- Purpose: carry a drone's motor pod from the arm's folding joint.
- Datum: the tube's inner end face, x = 0; x outward, z up.
- Joint socket: 32.3 mm bore from x = 0 to 35, bonded, with a 3.2 mm rivet from below at x = 23.
- Pod collar: 32.0 mm bore from x = 235 to its floor at x = 272. It is pushed on by hand and pinched, with 4 mm rivets from both sides at x = 260.
- Rotor axis at x = 330; it lifts 117 N.
- Inside, a 10 mm cable loom lies in a spiral of 8 mm radius.
- A lock sleeve with a 37.3 mm lip slides along the outside.
- Spray and rinsing water outside.
- 1,200 needed each year.

Both bores point to 32 mm stock tube, and the loom's spiral needs 2 x (8 + 5) = 26 mm inside. A 2 mm wall leaves 28 mm. At the socket's mouth the rotor bends the tube with 117 N x 295 mm = 35 N m, which is 26 MPa. 6061-T6 carries that easily.

The tube is sawn to 272 mm. Drawn tube can stray by 0.25 mm. The bonded end has room for that, but the collar doesn't. So the outer 37 mm is turned to 31.9 mm, with a 0.5 mm lead-in and a shallow 2 mm run-out that leaves no notch. A tube drawn smaller than that keeps its size there, and the collar's pinch takes up the play, 0.25 mm at most.

The two 4.1 mm collar rivet holes are in the sides, where upward bending stresses the tube least. The single 3.3 mm hole in the underside lies inside the joint's socket. All are drilled in a jig, and the tube is then anodised.

The model, in CadQuery:

```python
"""Outer tube."""

import cadquery as cq

ROTOR_R = 650
TUBE_D, TUBE_WALL = 32, 2
TUBE_BOND = 0.3
TUBE_END_D, TUBE_RUN_OUT = 31.9, 2  # the tube is turned to size where the pod's collar takes it
LEAD = 0.5  # lead-in chamfers
HINGE_R = 300
TONGUE_FLOOR = 20
FLUSH_X = 43
RIVET_HOLE = 4.1
FLUSH_HOLE = 3.3
COLLAR_END = -95
COLLAR_FLOOR = -58
COLLAR_RIVET_X = -70

OUTER_TUBE_L = ROTOR_R + COLLAR_FLOOR - HINGE_R - TONGUE_FLOOR


def tube_end(tip, seat_to):
    """The turned end of an arm tube as (length, radius) points: lead-in, seat, and a shallow run-out that leaves no notch."""
    return [
        (tip, TUBE_END_D / 2 - LEAD),
        (tip - LEAD, TUBE_END_D / 2),
        (seat_to, TUBE_END_D / 2),
        (seat_to - TUBE_RUN_OUT, (TUBE_D + TUBE_BOND) / 2),
    ]


end = tube_end(OUTER_TUBE_L, OUTER_TUBE_L + COLLAR_END - COLLAR_FLOOR)

tube = cq.Workplane("YZ").circle(TUBE_D / 2).circle(TUBE_D / 2 - TUBE_WALL).extrude(OUTER_TUBE_L)
turned = (
    cq.Workplane("XY")
    .polyline([*end, (end[0][0], end[-1][1])])
    .close()
    .revolve(360, (0, 0, 0), (1, 0, 0))
)
rivet_holes = (
    cq.Workplane("XZ", origin=(OUTER_TUBE_L + COLLAR_RIVET_X - COLLAR_FLOOR, 0, 0))
    .circle(RIVET_HOLE / 2)
    .extrude(TUBE_D, both=True)
)
flush_hole = (
    cq.Workplane("XY", origin=(FLUSH_X - TONGUE_FLOOR, 0, 0))
    .circle(FLUSH_HOLE / 2)
    .extrude(-TUBE_D)
)

result = tube.cut(turned).cut(rivet_holes).cut(flush_hole)
```
